Background: the large gear of a hand winch is a ring fixed to the side of the strap drum and driven by a small pinion.

- Pinion: 10 teeth, module 3, 20° pressure angle, profile shift 0.4, tip diameter 37.8 mm, 10 mm wide. Centre distance 77.7 mm.
- The ring's drum-side face lies 0.5 mm inside the pinion's end. The ring must stay within the pinion's width.
- It seats on a flat band of the drum's flange, 43 to 53 mm from the axis. The flange is 132 mm across and should cover the teeth.
- Six 5 mm rivets at 49 mm radius, every 60°. A 6.5 mm jig pin on the same circle, midway between two of them.
- Torque 110 N m at slow hand speed, greased once a season, outdoors.
- 50,000 a year.

The centre distance fixes the count: 77.7 = 3 × ((10 + N) / 2 + 0.4) gives 41 teeth. The tips are then at 129 mm, just inside the flange.

The tooth force is 110 / 0.0615 = 1.79 kN. On a 6 mm face I estimate about 300 MPa at the root. That and the flank pressure call for hardened C45, tempered to about 42 HRC.

Hand speed forgives rough flanks, so teeth and bore are blanked from plate in one stroke. To suit that, the roots are rounded 0.9 mm and the tips 0.45 mm, and 0.5 mm is taken off the tooth thickness as backlash.

The 85 mm bore saves weight and leaves 3.9 mm of metal inside the rivet holes. Those are 5.2 mm, smaller than the plate is thick, and so slender a punch would be at risk; they are drilled before hardening, together with the jig hole.

The model, in FreeCAD:

```python
"""Gear ring."""

import FreeCAD as App
import Part
from FreeCAD import Vector
from math import acos, atan2, cos, degrees, pi, radians, sin, tan


def polar(radius, angle):
    return Vector(radius * cos(radians(angle)), radius * sin(radians(angle)), 0)


MODULE, PRESSURE_ANGLE = 3, 20
GEAR_BACKLASH = 0.5
GEAR_TEETH = 41
GEAR_T = 6
GEAR_BORE = 85
RIVETS = 6
RIVET_CIRCLE_R = 49
JIG_HOLE_D = 6.5
RIVET_HOLE_D = 5.2


def corner_arc(flank, corner, normal, radius, side):
    """The arc between a flank and the straight line through its end: side 1 at the tip, -1 at the root.

    Gives the place on the flank where the arc starts, the arc, and its end on the line."""

    def centre(d):
        inward = Vector(0, 0, 1).cross(flank.tangent(d)[0])
        return flank.value(d) + inward * (side * radius)

    low, high = flank.FirstParameter, flank.LastParameter
    for _ in range(50):
        d = (low + high) / 2
        if centre(d).dot(normal) < corner.dot(normal) - side * radius:
            low = d
        else:
            high = d

    middle, start = centre(d), flank.value(d)
    end = middle + normal * (side * radius)
    crown = middle + (start + end - middle * 2).normalize() * radius
    return d, Part.Arc(start, crown, end).toShape(), end


def toothed(teeth, backlash, shift=0, addendum=1):
    """An involute spur outline with one tooth on +x."""
    pitch_r, alpha = MODULE * teeth / 2, radians(PRESSURE_ANGLE)
    base, root, tip = pitch_r * cos(alpha), pitch_r + MODULE * (shift - 1.25), pitch_r + MODULE * (shift + addendum)
    thick = MODULE * (pi / 2 + 2 * shift * tan(alpha)) - backlash

    def half_angle(r):
        roll = acos(min(base / r, 1))
        return degrees(thick / 2 / pitch_r + tan(alpha) - alpha - tan(roll) + roll)

    radii = [root + (tip - root) * k / 6 for k in range(7)]
    points = [polar(r, -half_angle(r)) for r in radii]
    rise = Part.BSplineCurve()
    rise.interpolate(points)
    d0, root_arc, low = corner_arc(rise, points[0], polar(1, -180 / teeth), 0.3 * MODULE, -1)
    d1, tip_arc, high = corner_arc(rise, points[-1], polar(1, 0), 0.15 * MODULE, 1)

    half = [root_arc, rise.toShape(d0, d1), tip_arc]
    next_low = polar(low.Length, 360 / teeth + degrees(atan2(low.y, low.x)))
    tooth = (
        half
        + [Part.LineSegment(high, Vector(high.x, -high.y, 0)).toShape()]
        + [edge.mirror(Vector(0, 0, 0), Vector(0, 1, 0)) for edge in reversed(half)]
        + [Part.LineSegment(Vector(low.x, -low.y, 0), next_low).toShape()]
    )
    return Part.Wire(
        [edge.rotated(Vector(0, 0, 0), Vector(0, 0, 1), 360 * k / teeth) for k in range(teeth) for edge in tooth]
    )


def rivet_holes():
    """The rivet holes, and between two of them the hole that pins ring and flange in the riveting jig."""
    return [(polar(RIVET_CIRCLE_R, (k + 0.5) * 360 / RIVETS), RIVET_HOLE_D) for k in range(RIVETS)] + [(polar(RIVET_CIRCLE_R, 0), JIG_HOLE_D)]


ring = Part.Face(toothed(GEAR_TEETH, GEAR_BACKLASH)).extrude(Vector(0, 0, GEAR_T))
ring = ring.cut(Part.makeCylinder(GEAR_BORE / 2, GEAR_T))
for place, d in rivet_holes():
    ring = ring.cut(Part.makeCylinder(d / 2, GEAR_T, place))

result = ring
Part.show(result)
```
